This part lies between a plasma source's antenna and the ceramic window under it.

Measure from the window's upper face, z = 0. The window is an alumina disc, 330 mm across. An aluminium ring holds it down: its shoulder is at z = 3 and reaches from 312 mm diameter outward, inside a pocket of 331 mm. Metal must not touch the ceramic.

The antenna is three spirals of 6 mm copper tube, water-cooled, that lie level at z = 3 between radius 17 and 146 mm. They carry 1200 W at 13.56 MHz, so the part must hold them off the window and absorb next to no power. The window gets warm from the plasma. This side is in air. We make 30 sources a year.

One flat disc can do both jobs: carry the copper and cushion the clamped edge. PTFE suits because it loses very little power at radio frequency, stands heat well and is softer than the ceramic.

It is routed from 3 mm sheet, which just fills the gap between window and shoulder. At 327 mm it is 3 mm narrower than the window and has 2 mm of play all round in the ring's pocket. The shoulder then presses on a band 7.5 mm wide, and through it on the window's edge.

The disc needs that play over a warm window. PTFE grows by about 0.12 mm per metre and kelvin, here 0.04 mm per kelvin, so 2 mm all round lasts for about 100 K. A disc as wide as the window would have only 0.5 mm, fill the pocket after some 25 K and then bow.

A 30 mm hole is left in the middle. The innermost tube stays 17 mm from the centre, so every turn still has support.

PTFE creeps under load, so the clamping at the rim will ease with time. That is bearable, as air pressure holds the window down whenever the chamber is pumped.

CAD program (FreeCAD, mm):

```python
"""Antenna support."""

import FreeCAD as App
import Part
from FreeCAD import Vector

SUPPORT_D = 327  # leaves 2 mm all round in the ring's pocket, as PTFE grows when warm
SUPPORT_T = 3


def disc(d, z0, z1):
    """Cylinder from z0 to z1."""
    return Part.makeCylinder(d / 2, z1 - z0, Vector(0, 0, z0))


def ring(outer, inner, z0, z1):
    return disc(outer, z0, z1).cut(disc(inner, z0, z1))


outer = SUPPORT_D
inner = 30
length = SUPPORT_T

result = ring(outer, inner, 0, length)
Part.show(result)
```
